- Closes the stern of both hulls and of the hollow bridge between them, above the open tunnel, and carries two drive mounts. Three a year.
- Datum: x from the centreline; z up, waterline at 235.
- Hull openings at the stern: x = ±284 to ±406, from z = 226 up. Top of the tunnel's roof: z = 339. The deck's groove ends at z = 376.
- Drive mounts, 100 mm wide and 110 mm high, centred at x = ±345, z = 316: four M6 bolts each, 80 × 60 mm, with metal plates 100 × 80 mm inside.
- Aground, one drive is pushed aft with 195 N at z = 0.
- Two lifting handles: M5 screws at x = ±15.5 and ±132.5, z = 356.5; 200 N each.
- Cable conduits, 25 mm outside, at x = ±175, z = 356.5. Their sockets have screws 19 mm to each side.
- Each hull needs a drain as low as it will go; its socket is 16 mm in diameter, with screws 18 mm to each side.
- Splashed; its foot is always under water.

One panel across both hulls keeps the two drives parallel, so I don't split it at the tunnel. It is 9 mm plywood, cut by laser, drilled in a jig, and sealed on every edge.

The grounding load sets the thickness. Taken about the mount's top edge near z = 371, 195 N gives 72 N m, or about 400 N in each lower bolt. The inside plates spread that, and they end 11 mm from the hull skins, so the wood between bends little.

The drains sit at z = 238. Their 16.4 mm holes leave 4 mm of wood below, which is as low as I dare go. They reach 5 mm under the waterline, and the pilots beside them pass right through the panel. So each drain needs a 12 mm doubler glued behind, in which the pilots end blind, and its socket is bedded in sealant.

The part across the tunnel is only 37 mm high. A 25.2 mm conduit hole leaves 4.9 mm under it, so that spot needs a doubler glued behind. Screws that bite in wood get pilots of 2 and 2.5 mm; bolts get clearance holes.

CAD program (FreeCAD, mm):

```python
"""Transom, drawn lying: the sketch's y is the brief's z, and the thickness runs forward from the aft face at z = 0.

In the hull's lines below, y runs aft and z up.
"""

import math

import FreeCAD as App
import Part
from FreeCAD import Vector


def sin(angle):
    return math.sin(math.radians(angle))


def cos(angle):
    return math.cos(math.radians(angle))


def tan(angle):
    return math.tan(math.radians(angle))


SIDES = (1, -1)  # port, starboard
CLEAR = {3: 3.4, 4: 4.5, 5: 5.5, 6: 6.6}  # clearance holes, ISO 273
BOW, STERN = -850, 850
KEEL, DRAFT = 145, 90
WATER = KEEL + DRAFT
DECK, TUNNEL = WATER + 145, WATER + 100  # top of the deck, underside of the tunnel roof
HULL_X, HULL_W = 345, 200  # centre line and width of a hull
STEM_W, STEM_RAKE = 14, 17
ENTRY, ENTRY_FLAT = 14, 100  # half angle of a bow, and its straight length
RUN_Y, RUN, RUN_R = 150, 5.5, 7000  # the sides close in toward the transom
FLAT_Y, FLAT_L = 70, 200  # flat middle of a bottom
FOREFOOT, FOREFOOT_R = 9.5, 3300  # rocker forward
BUTTOCK, BUTTOCK_R = 9, 2500  # rocker aft
SKIN, PANEL, TRANSOM_T = 4, 6, 9
HOUSING, HOUSING_PLAY = 2, 0.2  # rebates and grooves under the deck
DECK_UNDER, FLOOR = DECK - PANEL, TUNNEL + SKIN
SIDE_TOP = DECK_UNDER + HOUSING
VOID_Z = (FLOOR + DECK_UNDER) / 2  # half way between tunnel roof and deck
ENTRY_R = ((HULL_W - STEM_W) / 2 - ENTRY_FLAT * sin(ENTRY)) / (1 - cos(ENTRY))
SHOULDER = ENTRY_FLAT * cos(ENTRY) + ENTRY_R * sin(ENTRY)  # from the stem, square to it, to the full width
HANDLE_X = 74
HANDLE_SPAN = 117
DRAIN_D = 16
DRAIN_Z = WATER + 3
DRAIN_SCREW_X = 18
DRAIN_PILOT = 2.5
TRAVEL = 150
OVERRUN = 1.5  # a drive slides up and down by TRAVEL, and so far beyond it at each end
BRACKET_HOLES = (80, 60)
CLAMP_T = 24
CLAMP_PITCH = 34
SHOE_H = 20.5
DUCT_D = 112
DUCT_PAD = 3
SHOE_Z = DUCT_D + DUCT_PAD
LOW_CLAMP_Z = SHOE_Z + SHOE_H + TRAVEL + OVERRUN + CLAMP_T / 2
BRACKET_Z = LOW_CLAMP_Z + CLAMP_PITCH / 2
MOTOR_LEAD_X = 175
CONDUIT_D = 25
INLET_SCREW_X = 19
INLET_PILOT = 2
CONDUIT_HOLE = CONDUIT_D + HOUSING_PLAY


def grid(width, length):
    return [(x * width / 2, y * length / 2) for x in (-1, 1) for y in (-1, 1)]


HANDLE_SCREWS = [s * HANDLE_X + k * HANDLE_SPAN / 2 for s in SIDES for k in (-1, 1)]
INLET_SCREWS = [s * MOTOR_LEAD_X + k * INLET_SCREW_X for s in SIDES for k in (-1, 1)]
DRAIN_SCREWS = [s * HULL_X + k * DRAIN_SCREW_X for s in SIDES for k in (-1, 1)]


def half_width(y, z, inset=0):
    """Half the width of a hull, inset from its skin."""
    v = (y - BOW) * cos(STEM_RAKE) + (z - DECK) * sin(STEM_RAKE)
    if v < SHOULDER - (ENTRY_R - inset) * sin(ENTRY):
        return STEM_W / 2 + v * tan(ENTRY) - inset / cos(ENTRY)
    if v < SHOULDER:
        return HULL_W / 2 - ENTRY_R + math.sqrt((ENTRY_R - inset) ** 2 - (SHOULDER - v) ** 2)
    bent = min(max(y - RUN_Y, 0), (RUN_R - inset) * sin(RUN))
    return HULL_W / 2 - RUN_R + math.sqrt((RUN_R - inset) ** 2 - bent**2) - max(y - RUN_Y - bent, 0) * tan(RUN)


def bottom_z(y, inset=0):
    """Height of the bottom, inset from its skin."""
    angle, radius = (FOREFOOT, FOREFOOT_R) if y < FLAT_Y else (BUTTOCK, BUTTOCK_R)
    run = max(abs(y - FLAT_Y) - FLAT_L / 2, 0)
    bent = min(run, (radius - inset) * sin(angle))
    return KEEL + radius - math.sqrt((radius - inset) ** 2 - bent**2) + (run - bent) * tan(angle)


def frame_outline():
    """Two bulkheads and the cross beam between them, cut to the tighter of the frame's two faces."""
    low = bottom_z(STERN, SKIN)
    foot, waist, top = (half_width(STERN, z, SKIN) for z in (low, FLOOR, SIDE_TOP))
    half = [(HULL_X - waist, FLOOR), (HULL_X - foot, low), (HULL_X + foot, low), (HULL_X + top, SIDE_TOP)]
    points = [Vector(x, z, 0) for x, z in half] + [Vector(-x, z, 0) for x, z in reversed(half)]
    return Part.Face(Part.makePolygon(points + points[:1]))


BRACKET_BOLTS = grid(*BRACKET_HOLES)
TRANSOM_HOLES = [(s * HULL_X + x, BRACKET_Z + z, CLEAR[6]) for s in SIDES for x, z in BRACKET_BOLTS] + [(x, VOID_Z, CLEAR[5]) for x in HANDLE_SCREWS]
TRANSOM_HOLES += [(x, VOID_Z, INLET_PILOT) for x in INLET_SCREWS] + [(x, DRAIN_Z, DRAIN_PILOT) for x in DRAIN_SCREWS]
TRANSOM_HOLES += [(s * MOTOR_LEAD_X, VOID_Z, CONDUIT_HOLE) for s in SIDES]
TRANSOM_HOLES += [(s * HULL_X, DRAIN_Z, DRAIN_D + 2 * HOUSING_PLAY) for s in SIDES]

transom = frame_outline().extrude(Vector(0, 0, TRANSOM_T))
for x, z, d in TRANSOM_HOLES:
    transom = transom.cut(Part.makeCylinder(d / 2, TRANSOM_T + 2, Vector(x, z, -1)))

result = transom
Part.show(result)
```
